Everything that paints on a marking robot hangs from this one part, under a plastic hood. Datum: the nozzle stem's axis, x forward, y outboard, in mm.

- Support: a 25 mm square steel tube below, centred on x = 123, from inboard out to y = −21.
- Stem, 8 mm, passes at (0, 0). Its holder: M4 screws at (0, ±8).
- Two posts: M4 at (67, ±98.5) and (83, ±98.5), 4 mm dowels at (75, ±98.5).
- Lift bracket: M4 studs at (36.7, −40) and (66.7, −40).
- Hood: M4 at (−26, −93), (156, −93), (−26, 87) and (156, 9).
- Lead clips: M4 threads at (35, −89) and (−26, −27).
- A valve body 30 mm wide, centred on x = 120, crosses this level outboard of y = 40. It must not turn.
- Room: x −45 to 175, y −111 to 104.5.
- Load: 200 N down at (−26, 87).
- 150 a year, outdoors.

All the mounting points lie at one level, so a flat plate takes them without bends. It measures 210 × 212 mm. The outer edge runs to y = 103.8, close to the hood, because the posts' screws at 98.5 would otherwise have too little metal outside them. They keep 3 mm.

The 200 N load is 136 mm from the tube's flank: 27 N m over the 87 mm where plate and tube meet. At 5 mm thick that averages 75 MPa, and 3 mm would give 209. Stress peaks at the tube's end, so I choose S355.

An open slot, 31 mm wide, takes the valve with 0.5 mm on each side, and its flanks keep the valve from turning. The plate also has two 40 mm openings.

Laser cutting makes the outline. The small holes are drilled and reamed in a jig, since the dowels set the posts' position. Coating follows welding to the tube.

The part in CadQuery (millimetres):

```python
"""Side plate. Welded on the side arm; carries the whole spray unit under the hood.

Here the stem's axis is at (20, -389), x points forward and y inboard, against the brief's y; z = 0 is the underside, which lies on the tube.
"""

import math
import cadquery as cq

POST_DOWEL = (4, 12)
HOOD_X = (-29, 199)
HOOD_Y = (-497, -274)
PLATE_T = 5
BOSSES = [(-6, -296), (176, -296), (-6, -476), (176, -398)]
SELECTOR_X = 140
SELECTOR_W = 30
LINE_Y = -389
LINE_RANGE = (50, 150)
PIVOT_X = 95
ARM_DROOP = 12
CROSS_S = 34
ARM_W = 20
ARM_T = 8
ARM_BOSS_T = 18
DISC_T = 3
DISC_GAP = 3
BEARING = (8, 19, 6)
BEARING_GAP = 4
BEARING_STACK = 2 * BEARING[2] + BEARING_GAP
POST_T = 9
POST_BOLT = 8
COLLAR = 2
ARM_OFF = DISC_T + DISC_GAP + BEARING_STACK - ARM_BOSS_T / 2  # from a disc's inner face to the middle of its arm
ARM_REACH = LINE_RANGE[1] / 2 + ARM_OFF + ARM_T / 2
POST_GAP = ARM_REACH + COLLAR
DRUM_D = 20
CORD_D = 1.5
CORD_X = PIVOT_X - CROSS_S * math.cos(math.radians(ARM_DROOP)) - ARM_W / 2 - CORD_D / 2
CORD_R = (DRUM_D + CORD_D) / 2
CORD_SIDE = 5  # the cord comes down on the lever's outer side, beside the lever's screw
CORD_Y = LINE_Y - CORD_SIDE
SERVO_X, SERVO_Y = CORD_X + CORD_R, CORD_Y + 15
SERVO_FEET = [(x, 30) for x in (-5, 25)]
STEM_X = 20
STEM_D = 8
CLAMP_BOLT = 8
CLIPS_AT = [(55, -300), (-6, -362)]  # the second clip lets the valve's lead down between the discs
CLEAR = {3: 3.4, 4: 4.5, 5: 5.5, 6: 6.6, 8: 9, 10: 11}
SIDES = (1, -1)


def shifted(origin, points):
    return [(origin[0] + x, origin[1] + y) for x, y in points]


POST_Y = [LINE_Y + s * (POST_GAP + POST_T / 2) for s in SIDES]
PLATE_BOLTS = {"post": [(PIVOT_X + s * POST_BOLT, y) for y in POST_Y for s in SIDES], "clamp": [(STEM_X, LINE_Y + s * CLAMP_BOLT) for s in SIDES],
               "servo": shifted((SERVO_X, SERVO_Y), SERVO_FEET)}
POST_PINS, STEM_WAY = [(PIVOT_X, y) for y in POST_Y], STEM_D + 1

rear, front, outer, inner = HOOD_X[0] + 9, HOOD_X[1] - 9, HOOD_Y[0] + 4.2, HOOD_Y[1] - 7
left, right, deep = SELECTOR_X - SELECTOR_W / 2 - 0.5, SELECTOR_X + SELECTOR_W / 2 + 0.5, outer + 68  # this slot keeps the selector from turning
plate = (
    cq.Workplane("XY")
    .polyline([(rear, outer), (left, outer), (left, deep), (right, deep), (right, outer), (front, outer), (front, inner), (rear, inner)])
    .close()
    .extrude(PLATE_T)
    .edges("|Z and (<X or >X)")
    .fillet(10)
    .edges("|Z")
    .filter(lambda e: abs(e.Center().y - deep) < 0.1)
    .fillet(4)
    .edges("|Z")
    .filter(lambda e: abs(e.Center().y - outer) < 0.1 and left - 1 < e.Center().x < right + 1)
    .fillet(3)
)

holes = [
    ([*BOSSES, *(p for group in PLATE_BOLTS.values() for p in group)], CLEAR[4]),
    (POST_PINS, POST_DOWEL[0]),
    ([(STEM_X, LINE_Y)], STEM_WAY),
    (CLIPS_AT, 4),
    ([(22, -330), (55, -447)], 40),
]
for points, diameter in holes:
    plate = plate.cut(cq.Workplane("XY").pushPoints(points).circle(diameter / 2).extrude(PLATE_T))

result = plate
```
